This case, on the back of a robot's elbow, holds three spur gears in oil and carries their motor.

Datum: the elbow's back face and the drive tube's axis. Angles are from the line toward the motor; mm.
- Elbow: M10 threads at radius 100, at ±40°, ±90° and ±150°; 8 mm dowels at radius 100, at 65° and 245°.
- Tube: seal 70 x 85 x 8 at the face; bearing 65 x 90 x 13, 9 to 22 behind it.
- Gears 28 to 56 behind: wheel 120 across on the tube, idler 107.5 at 108.75 aside, pinion 65 at 190 aside.
- Idler pin: 20 mm shank, 22 long, below a 38 mm collar that rests on the case's floor; 1.7 kN.
- Motor, 16 kg, on the elbow's side: spigot 130, four M10 on a 165 circle.
- A flat cap closes it 68 behind.
- Joint faces and screws are set with liquid sealant.
- A cable clamp, M8 stud, hangs from the sloping underside, 121 aside and 10 behind.
- Runs warm; 40 a year.

The case rides on a moving arm, so it is sand-cast in A356 and heat-treated to T6. It is an open tray that needs no core: a 22 mm floor against the elbow, and walls of 17 to 19 mm that lean 1.5° to leave the sand. The walls are thick enough for the cap's M6 threads.

Seats are machined from both sides. The bearing's seat is 89.98 mm. Aluminium outgrows steel by about 90 x 11e-6 x 50 = 0.05 mm when 50 °C warmer, more than that grip. So four M5 threads round the seat take a retaining plate, which holds the outer ring against an 85 mm shoulder.

The idler pin's seat holds the shank's full 22 mm. With the load about 31 mm from the seat's middle, the edge pressure is near 37 MPa, which T6 metal bears. The pin's collar can't rest on the floor as cast, which may lie 1 mm off: where the floor is thin, the shank would stand out of the front face and hold off the elbow or the motor. So the floor round this seat has 3 mm of stock and a face 42 mm across, milled to stand 0.3 mm higher than the retaining plate's seat. The floor is 22.3 mm thick there, and a shank made 0.2 mm too long still ends inside it; the idler's 28 mm wide teeth can spare the 0.3 mm.

The elbow's screw heads are sunk 10 mm into the floor, which leaves 12 mm under them.

The part in CadQuery (millimetres):

```python
"""Roll gear case, drawn in the elbow's axes: the elbow's back face is X = -172, and the case runs from it toward -X.
The drive tube's axis is Y = 0, Z = 200. The motor lies toward +Y, and angles turn from there toward +Z, which is up."""

import math
import cadquery as cq

ELBOW_RISE = 200
STOCK, DRAFT = 3, math.tan(math.radians(1.5))
MOTOR_PILOT, MOTOR_CIRCLE = 130, 165  # the 150 flange is IEC 60072 FF165
HOUSING_BACK = -172
CASE4_FLOOR = -194
CASE4_RIM = -240
GEARS4 = (46, 41, 24)
MODULE4 = 2.5
IDLER4_Y = MODULE4 * (GEARS4[0] + GEARS4[1]) / 2
MOTOR4_Y = IDLER4_Y + MODULE4 * (GEARS4[1] + GEARS4[2]) / 2
CLEAR = {10: 11}
SNUG = 0.02


def polar(r, degrees, centre=(0, 0)):
    return centre[0] + r * math.cos(math.radians(degrees)), centre[1] + r * math.sin(math.radians(degrees))


def bolt_circle(d, n, centre=(0, 0)):
    return [polar(d / 2, 180 / n + 360 * k / n, centre) for k in range(n)]


AXIS4, IDLER4_AT, MOTOR4_AT = (0, ELBOW_RISE), (IDLER4_Y, ELBOW_RISE), (MOTOR4_Y, ELBOW_RISE)
ROLL_END_R, MOTOR_END_R = 151, 113
CASE4_BOLTS = [polar(100, s * a, AXIS4) for s in (-1, 1) for a in (40, 90, 150)]
CASE4_PINS = [polar(100, a, AXIS4) for a in (65, 245)]
CAP4_BOLTS = [polar(141, a, AXIS4) for a in (80, 147, 213, 280)] + [polar(103, a, MOTOR4_AT) for a in (-75, 0, 75)]
CAP4_PINS = [polar(141, 180, AXIS4), polar(103, 38, MOTOR4_AT)]
CASE4_PARTING = HOUSING_BACK - 10
BEARING_RETAINER_BOLTS = bolt_circle(106, 4, AXIS4)
IDLER_SEAT, IDLER_SEAT_D = CASE4_FLOOR - 0.3, 42  # under the idler pin's collar; it stands proud, so that the shank ends inside the front face
CASE4_SLOPE = math.degrees(math.asin((ROLL_END_R - MOTOR_END_R) / MOTOR4_Y))
TANGENT = 90 - CASE4_SLOPE  # where the straight walls leave the round ends


def level(x):
    """A workplane across the case, with Y and Z as its axes."""
    return cq.Workplane("YZ", origin=(x, 0, 0))


def swell(levels):
    """Lofts the case's outline through levels (where, how much larger): drafted walls and pockets."""
    wires = []
    for x, grow in levels:
        roll, motor = ROLL_END_R + grow, MOTOR_END_R + grow
        wires.append(
            level(x)
            .moveTo(*polar(roll, TANGENT, AXIS4))
            .threePointArc(polar(roll, 180, AXIS4), polar(roll, -TANGENT, AXIS4))
            .lineTo(*polar(motor, -TANGENT, MOTOR4_AT))
            .threePointArc(polar(motor, 0, MOTOR4_AT), polar(motor, TANGENT, MOTOR4_AT))
            .close()
            .val()
        )
    return cq.Workplane(obj=cq.Solid.makeLoft(wires, True))


def drilled(places, d, depth):
    """Blind holes with a drill's tip; depth is signed along the workplane's normal."""
    way = math.copysign(1, depth)
    drill = (
        cq.Workplane("XZ")
        .polyline([(0, -way), (d / 2, -way), (d / 2, depth), (0, depth + way * 0.3 * d)])
        .close()
        .revolve(360, (0, 0), (0, 1))
        .val()
    )
    return places.eachpoint(lambda loc: drill.moved(loc), True)


# walls, drafted both ways from the parting
body = swell([
    (CASE4_RIM, -DRAFT * (CASE4_PARTING - CASE4_RIM)),
    (CASE4_PARTING, 0),
    (HOUSING_BACK, -DRAFT * (HOUSING_BACK - CASE4_PARTING)),
])

# pocket, rounded at the floor
pocket_top, pocket_r = CASE4_RIM - STOCK - 1, 4
lean = -18 - DRAFT * (CASE4_FLOOR - pocket_r - pocket_top)
pocket = swell(
    [(pocket_top, -18)]
    + [
        (CASE4_FLOOR - pocket_r * (1 - math.sin(a)), lean - pocket_r * (1 - math.cos(a)))
        for a in map(math.radians, (0, 30, 60, 90))
    ]
)

# the idler pin's seat
seat_root = CASE4_FLOOR + 1
seat_height = seat_root - IDLER_SEAT
idler_seat = cq.Solid.makeCone(
    IDLER_SEAT_D / 2,
    IDLER_SEAT_D / 2 - DRAFT * seat_height,
    seat_height,
    cq.Vector(seat_root, *IDLER4_AT),
    cq.Vector(-1, 0, 0),
)
body = body.cut(pocket).union(cq.Workplane(obj=idler_seat))

# bearing, idler pin and motor seats
body = (
    body
    .cut(level(CASE4_FLOOR - 1).moveTo(*AXIS4).circle((90 - SNUG) / 2).extrude(1 + 13))
    .cut(level(CASE4_FLOOR).moveTo(*AXIS4).circle(85 / 2).extrude(13 + 9.5))
    .cut(level(HOUSING_BACK).moveTo(*IDLER4_AT).circle(20 / 2).extrude(-30))
    .cut(level(HOUSING_BACK).moveTo(*MOTOR4_AT).circle(MOTOR_PILOT / 2).extrude(-5))
    .cut(level(HOUSING_BACK).moveTo(*MOTOR4_AT).circle(70 / 2).extrude(-5 - 18))
)

# bolts through the floor
body = (
    body
    .cut(level(CASE4_FLOOR - 1).pushPoints(CASE4_BOLTS).circle(18 / 2).extrude(1 + 10))
    .cut(level(HOUSING_BACK).pushPoints(CASE4_BOLTS).circle(CLEAR[10] / 2).extrude(-13))
    .cut(level(HOUSING_BACK).pushPoints(bolt_circle(MOTOR_CIRCLE, 4, MOTOR4_AT)).circle(10 / 2).extrude(-25))
)

# the motor clamp's screw, square to the lower wall
clamp_y, clamp_z = polar((ROLL_END_R + MOTOR_END_R) / 2, -TANGENT, (MOTOR4_Y / 2, ELBOW_RISE))
clamp_seat = cq.Workplane(
    cq.Plane(
        origin=(CASE4_PARTING, clamp_y, clamp_z),
        xDir=(-1, 0, 0),
        normal=(0, *polar(1, -TANGENT)),
    )
)

# blind holes
result = (
    body
    .cut(drilled(level(CASE4_RIM).pushPoints(CAP4_BOLTS), 6, 18))
    .cut(drilled(level(HOUSING_BACK).pushPoints(CASE4_PINS), 8.05, -15))
    .cut(drilled(level(CASE4_RIM).pushPoints(CAP4_PINS), 6, 10))
    .cut(drilled(level(CASE4_FLOOR).pushPoints(BEARING_RETAINER_BOLTS), 5, 12))
    .cut(drilled(clamp_seat.pushPoints([(0, 0)]), 8, -16))
)
```
